- Joins the upper body of a service robot to its column, and must lift off upward once two bolts are out.
- Datum: the column's axis and a shoulder line 1,100 mm above the floor.
- Column: 40 x 40 mm tube, ending 11 mm below the shoulder line. Two 9 mm cross holes run front to back, 30 and 75 mm below the line; a tool reaches them only from behind.
- Shoulder bar: 22 mm round, level from side to side on the shoulder line, over the column's axis. It rests on the column's end.
- Neck plate: 62 mm wide, its underside 64 mm above the line.
- One cable plug on each side, held by two M4 screws 64 mm apart vertically, centred 55 mm below the line and 4 mm behind the axis.
- Load: 29 N m forward from full trays.
- Dry interior. Make 150 a year.

Only the rear is open to a tool, so the part wraps the column from the front. It is a channel of 4 mm S235, laser-cut and bent twice, 41 mm wide inside for a 40 mm tube. That leaves 1 mm to slide on, and the bar on the column's end takes the weight.

It reaches from 95 mm below the shoulder line to 64 mm above, where the neck plate is welded on. Under the trays' moment the web's lower end presses on the column and the upper bolt pulls. They are 65 mm apart, so the bolt sees about 450 N. As a beam, the channel stays under 10 MPa beside the bolt. The bolt also bends the web between the side walls: 450 N x 41 mm / 8 is 2,300 N mm, and on about 30 mm of the web's height that makes 29 MPa. S235 yields at 235.

The bolts need nuts that no hand can hold, so the web has two 10.5 mm holes for M8 weld nuts. The side walls reach back to the column's rear face and have 22.2 mm holes for the bar, which is welded in. Tapped M4 holes below them take the plugs. The lower rear corners are chamfered by 4 mm.

The model, in CadQuery:

```python
"""Yoke. A channel round the front of the column; y is the height over the shoulder bar's axis, and z points to the rear from the web's front face, 24 ahead of the column's axis."""

import cadquery as cq

COLUMN_Y = 38
COLUMN_W = 40
SHOULDER_Z = 1100

BAR_HOLE = 22.2
YOKE_T, YOKE_GAP, YOKE_Z, YOKE_BOLTS_Z, WELD_NUT_HOLE = 4, COLUMN_W + 1, (1005, 1164), (1025, 1070), 10.5  # for M8 weld nuts to DIN 929
YOKE_Y, YOKE_X = COLUMN_Y - COLUMN_W / 2 - YOKE_T, YOKE_GAP / 2 + YOKE_T  # its outer faces
PLUG_Y = 42
PLUG_Z = 1045
PLUG_PITCH = 64

low, high = (z - SHOULDER_Z for z in YOKE_Z)

# the sheet has an inside radius of its thickness in each bend
inside = (
    cq.Workplane("XY", origin=(0, low, YOKE_T))
    .box(YOKE_GAP, high - low, COLUMN_W, centered=(True, False, False))
    .edges("|Y and <Z")
    .fillet(YOKE_T)
)
yoke = (
    cq.Workplane("XY", origin=(0, low, 0))
    .box(2 * YOKE_X, high - low, COLUMN_W + YOKE_T, centered=(True, False, False))
    .edges("|Y and <Z")
    .fillet(2 * YOKE_T)
    .cut(inside)
    .edges("|X and >Z and <Y")
    .chamfer(4)
)

bolt_holes = (
    cq.Workplane("XY")
    .pushPoints([(0, z - SHOULDER_Z) for z in YOKE_BOLTS_Z])
    .circle(WELD_NUT_HOLE / 2)
    .extrude(YOKE_T)
)
bar_hole = (
    cq.Workplane("YZ")
    .center(0, COLUMN_Y - YOKE_Y)
    .circle(BAR_HOLE / 2)
    .extrude(YOKE_X, both=True)
)
plug_holes = (
    cq.Workplane("YZ")
    .pushPoints([(PLUG_Z - SHOULDER_Z + s * PLUG_PITCH / 2, PLUG_Y - YOKE_Y) for s in (-1, 1)])
    .circle(4 / 2)  # M4
    .extrude(YOKE_X, both=True)
)

result = yoke.cut(bolt_holes).cut(bar_hole).cut(plug_holes)
```
